The filler and the drain of a drone's detergent tank have equal screwed caps, each sealed by one flat gasket; with two in every aircraft, 200 are needed a year. About the neck's axis, the mouth offers a flat land from 102 to 116 mm in diameter, and the cap's recess, which lies behind its M120 x 3 thread, is 121 mm wide. In the filler, a strainer's rim of 101 mm diameter stands 1.5 mm above that land. The cap is tightened by hand, the tank holds at most 50 mbar, and the filler is opened several times a day.

At 50 mbar a flat ring is enough, and it can be cut from sheet with a simple knife. Closed-cell EPDM sponge stands water and detergent and recovers after each opening.

The bore is 102 mm, so the ring drops over the strainer's rim with 0.5 mm to spare all round and is centred by it. An outside of 117 mm would cover the whole land, and leave 2 mm to the wall of the cap's recess. But the cap's thread has to pass the ring first, and its crests stand at 120 - 1.083 x 3 = 116.75 mm: such a ring would be 0.25 mm too wide, and the thread could catch its edge. The outside is therefore 114 mm. The ring has 0.5 mm of play on the strainer's rim, and the rim as much in the 102 mm mouth; even 1 mm off centre the ring then stays within the land, and a cap that passes the neck passes the ring too. In the drain, where no rim centres it, at least 2 mm of its width still seals.

The thickness follows from the strainer. The rim stands 1.5 mm proud, so the squeezed ring must stay thicker than that. Two millimetres, pressed to 1.65, gives a squeeze of 17.5 %, with 0.15 mm left before the cap meets the rim. Solid rubber is too stiff for that: even at 50 Shore A, with a modulus of 2.5 MPa, it takes at least 0.44 MPa, or 0.9 kN on the 2040 mm2 of a 114 mm ring. With friction of 0.2 in the thread and on the ring that is some 22 N m, and a hand gives about 10. Sponge takes about 0.05 MPa, which is 100 N and 2.5 N m, and still presses ten times as hard as the tank. In the filler, that rim also keeps a strong hand from crushing the rubber. The drain has no such stop: its cap is turned an eighth of a turn past first touch, which is 0.375 mm.

CAD program (build123d, mm):

```python
"""Neck gasket."""

import functools
from build123d import *

Z = Vector(0, 0, 1)
NECK_THREAD = 120
NECK_H = 26
GASKET_T = 2
NECK_BORE = [(51, NECK_H), (51, NECK_H - 4), (45, NECK_H - 4), (45, -8)]


def rod(at, along, d, length, mode=Mode.ADD):
    with Locations(Plane(origin=at, z_dir=along)):
        Cylinder(d / 2, length, align=(Align.CENTER, Align.CENTER, Align.MIN), mode=mode)


def hole(at, along, d, depth):
    rod(at, along, d, depth, Mode.SUBTRACT)


@functools.cache
def make_ring(bore, outside, high):
    with BuildPart() as part:
        rod((0, 0, 0), Z, outside, high)
        hole((0, 0, 0), Z, bore, high)
    return part.part


with BuildPart() as part:
    add(make_ring(2 * NECK_BORE[0][0], NECK_THREAD - 6, GASKET_T))  # the cap's thread, 116.75 inside, passes it even off centre

result = part.part
```
